This is the load floor of a platform trolley, 50 a year, used indoors on sometimes damp floors. It lies in a well between frame rails and must lift out for service.

Lengths run rearward from the well's front edge, widths from its centreline.
- Well: 660 long, 540 wide.
- Six bearers, 20 mm wide, cross it at 15, 81, 245, 365, 434 and 600. Their tops lie 20 mm below the rails' tops and have slots for M5 nuts.
- A 2 mm mat on top must end level with the rails. The fixings come up through the mat and may not stand proud.
- In both rear corners a drive plate with its screw heads reaches 9.1 mm forward from the rear edge and 58 mm in from the side, up to the mat.
- A battery with its pad presses up from below between 245 and 365, so keep the underside flat there.
- Load: 200 kg, spread; a crate's corner may put 500 N on one spot.
- Light weight is welcome.

The bearers and the mat leave 18 mm, a stock thickness of plywood. It is stiff in both directions, light, and needs only a router. The panel measures 659 x 539 mm, so 0.5 mm stays free on each side and it lifts out.

Rear corner notches, 10.85 by 62 mm from the well's edges, clear the drive plates and their screw heads.

Six M5 screws go into the second, fourth and sixth bearers, 140 mm either side of the centreline. Their countersinks put the heads 2.5 mm below the surface.

Between the second and third bearers, and between the last two, six bays are routed 8 mm deep into the underside. They save about 0.6 kg, and the battery's place stays flat. The 10 mm left still carries a crate's corner: 500 N in the middle of 166 mm gives 21 N m, or 12 MPa over a strip 100 mm wide. It still needs varnish against damp.

The model, in CadQuery:

```python
"""Deck. The solid's x = 0 lies 330 mm behind the well's front edge, y = 0 on its centreline; the underside is z = 0.
The constants in _X and BEARER_XS count from 30 mm behind the well's rear edge; DECK_X is the solid's x = 0 there."""

import cadquery as cq

SIDES = (-1, 1)  # left, right; +x is the rear
BAR = 20
RAIL_Y = 280
FRONT_X, REAR_X = -710, -30  # ends of the side rails
CROSS_L = 2 * RAIL_Y - BAR
PLATE = 6.35
CASTOR_X = -642
CASTOR_HOLES = (66, 36)
BATTERY_X = -385
BATTERY_HOLES = (120, 170)
TRAY_X = -173
TRAY_HOLES = (166, 304)
BEARER_XS = sorted(x + s * pitch / 2 for x, pitch in ((CASTOR_X, CASTOR_HOLES[0]), (BATTERY_X, BATTERY_HOLES[0]), (TRAY_X, TRAY_HOLES[0])) for s in SIDES)
DECK = (REAR_X - FRONT_X - BAR, CROSS_L)
DECK_T = 18
DECK_PLAY = 1
DECK_X = REAR_X - DECK[0] / 2
DECK_SCREWS = [(BEARER_XS[i] - DECK_X, s * 140) for i in (1, 3, 5) for s in SIDES]
DECK_SINK, SUNK_HEAD = 2.5, 11.2
CUTTER_R = 5
PLATE_YS, PLATE_EDGE = (222, 256), 10  # screws into the rear rail
CLEAR = {3: 3.4, 4: 4.5, 5: 5.5, 6: 6.6}
DECK_NOTCH = (PLATE + 4.5, RAIL_Y - BAR / 2 - PLATE_YS[0] + PLATE_EDGE + 4)
DECK_POCKET, BAY_PITCH = 8, 170
DECK_BAYS = [((a + b) / 2 - DECK_X, b - a - 2 * BAR) for a, b in ((BEARER_XS[1], BEARER_XS[2]), (BEARER_XS[4], BEARER_XS[5]))]  # middle, length


def deck_notches():  # room for the drive plates
    return (
        cq.Workplane("XY")
        .pushPoints([(DECK[0] / 2, s * DECK[1] / 2) for s in SIDES])
        .box(2 * DECK_NOTCH[0], 2 * DECK_NOTCH[1], DECK_T, centered=(True, True, False))
        .edges("|Z")
        .fillet(CUTTER_R)
    )


def deck_bays(x, length):  # they lighten the deck between the bearers
    return (
        cq.Workplane("XY", origin=(x, 0, 0))
        .rarray(1, BAY_PITCH, 1, 3)
        .box(length, BAY_PITCH - BAR, DECK_POCKET, centered=(True, True, False))
        .edges("|Z")
        .fillet(12)
    )


deck = (
    cq.Workplane("XY")
    .box(DECK[0] - DECK_PLAY, DECK[1] - DECK_PLAY, DECK_T, centered=(True, True, False))
    .cut(deck_notches())
)
for x, length in DECK_BAYS:
    deck = deck.cut(deck_bays(x, length))

result = (
    deck.faces(">Z")
    .workplane(origin=(0, 0, DECK_T))
    .pushPoints(DECK_SCREWS)
    .cskHole(CLEAR[5], SUNK_HEAD + 2 * DECK_SINK, 90)
)
```
